Three pins lift the wafer inside a heated vacuum reactor. They stand on a hoop, and a cylinder outside moves the hoop by 23 mm. Design the link that carries this motion through the reactor's floor.

Heights count from the reactor's underside. The hoop's underside is at 46 mm with the pins down, and a vented M4 screw comes down through its 8 mm plate. Outside, a yoke's top face is at -84 mm, and an M6 screw comes up through its 22 mm thickness. In between, a fixed flange has a 13 mm bore. A metal bellows, 19 mm inside and 30 mm outside, hangs from it; its lower end, at -78 mm, must be closed vacuum-tight by this part.

Hoop, pins and wafer weigh less than 1 kg, centred up to 115 mm to one side; the farthest pin is 184 mm away. Their tilt should stay within a few tenths of a millimetre. The floor runs at up to 180 °C, among reactive precursors. 48 a year.

The offset load makes this a question of stiffness. 10 N at 115 mm gives 1.15 N m. Over the free length of 124 mm, a 12 mm steel rod turns by 0.7 mrad, which is 0.13 mm at the farthest pin. At 8 mm diameter it would be five times as much. 12 mm also leaves 0.5 mm all round in the flange's bore.

The foot is a disc of 31 mm diameter and 6 mm thickness. It fills the space between bellows and yoke, and its rim takes the bellows' weld. A solid rim would stand out 0.5 mm all round and draw the heat away from the bellows' thin leaf, and a tight weld would not be assured. So the rim's upper 1.5 mm is turned down to 30 mm diameter, and a groove 2 mm wide and 1.5 mm deep is cut inside it, which leaves a lip 0.6 mm thick to weld to. A 1 mm radius eases the step to the rod.

The overall length is 130 mm. An M4 thread 10 mm deep takes the hoop's screw, and an M6 thread 11 mm deep the yoke's. Both are blind, so no leak path runs through the rod.

316L welds to the bellows and resists the precursors. The rod is turned against a tailstock, because it is slender, and electropolished.

The model, in CadQuery:

```python
"""Lift rod. Here z = 0 is the foot's underside, which lies at -84 mm from the reactor's underside with the pins down."""

from math import copysign
import cadquery as cq

PITCH = {4: 0.7, 6: 1}
M4, M6 = PITCH.items()  # a thread is (diameter, pitch)
HOOP_Z = 46
YOKE_Z = -84
PIN_ROD_D = 12
BELLOWS_D = 30
LIP_T, LIP_H, GROOVE_W = 0.6, 1.5, 2  # lip: what the bellows is welded to; the groove lies inside it


def drill(d, start, end):
    return cq.Workplane("XY", origin=(0, 0, start)).circle(d / 2).extrude(end - start)


def tap(screw, start, end):
    """A tapped hole; its core hole goes two pitches deeper than the thread."""
    d, pitch = screw
    core = drill(d - pitch, start, end + copysign(2 * pitch, end - start))
    return drill(d, start, end).union(core)


top = HOOP_Z - YOKE_Z
rod_r = PIN_ROD_D / 2
rim_r = BELLOWS_D / 2
lip_r = rim_r - LIP_T

result = (
    cq.Workplane("XZ")
    .moveTo(0, 0)
    .lineTo(15.5 - 0.5, 0)
    .lineTo(15.5, 0.5)
    .lineTo(15.5, 6 - LIP_H)
    .lineTo(rim_r, 6 - LIP_H)
    .lineTo(rim_r, 6)
    .lineTo(lip_r, 6)
    .lineTo(lip_r, 6 - LIP_H)
    .lineTo(lip_r - GROOVE_W, 6 - LIP_H)
    .lineTo(lip_r - GROOVE_W, 6)
    .lineTo(rod_r + 1, 6)
    .tangentArcPoint((rod_r, 6 + 1), relative=False)
    .lineTo(rod_r, top - 0.5)
    .lineTo(rod_r - 0.5, top)
    .lineTo(0, top)
    .close()
    .revolve(360, (0, 0, 0), (0, 1, 0))
    .cut(tap(M4, top, top - 10))
    .cut(tap(M6, 0, 11))
)
```
